A cook sets the height of a pot over the fire by hanging a hooked rod in one link or another of a chain. Four identical links form the main part of that range.

- Each hangs in its upper neighbour and carries the next link below, of 8 or 9 mm round bar. The topmost one passes through a 20 mm eye, 12 mm wide.
- The rod's hook sits on the link's lower end, beside the next link's bar. The hook is about 9 mm thick there, and its point reaches 41 mm below its seat.
- One link up should raise the pot by 60 to 75 mm.
- The hook must go in by feel, with a gloved hand.
- 200 N in use; no set at 400 N.
- Heat, soot and grease.

The yearly need is 600.

A taut link lengthens the chain by its inside length, so the step in height fixes that at 66 mm. The hook and the next link's bar take about 18 mm side by side. An inside width of 53 mm leaves some 35 mm for aiming the point.

The bar is 8 mm round mild steel S235, which passes the 20 mm eye easily. Taken as a ring of 34 mm mean radius, the link sees 0.318 x 400 x 34 / 50 = 86 MPa at its ends under the test load; yield is 235 MPa.

Each link is bent open, threaded through the one above, closed and butt welded. The weld is in the middle of one side, where the bending is little more than half that at the ends and neither hook nor neighbour rubs. It is dressed flush so that the hook cannot catch. Both ends have the same 27 mm centre-line radius, so one former bends them all.

The part in CadQuery (millimetres):

```python
"""Setting link."""

import math
import cadquery as cq

FORMER = 27  # the ends of the seven lower links are bent round one former
SETTING_LINK = (74, 61, FORMER, 8)

length, width, end_radius, bar = SETTING_LINK

a, b, r = length / 2, width / 2, end_radius
side_radius = ((a - r) ** 2 + b**2 - r**2) / (2 * (b - r))
half_side = math.atan((a - r) / (side_radius - b))

# where a side arc runs into an end arc
x = a - r + r * math.sin(half_side)
y = r * math.cos(half_side)

line = (
    cq.Workplane("XY")
    .moveTo(x, y)
    .threePointArc((0, b), (-x, y))
    .threePointArc((-a, 0), (-x, -y))
    .threePointArc((0, -b), (x, -y))
    .threePointArc((a, 0), (x, y))
    .close()
)

section = cq.Plane(
    origin=(x, y, 0),
    xDir=(0, 0, 1),
    normal=(-math.cos(half_side), math.sin(half_side), 0),
)
link = cq.Workplane(section).circle(bar / 2).sweep(line)

result = link
```
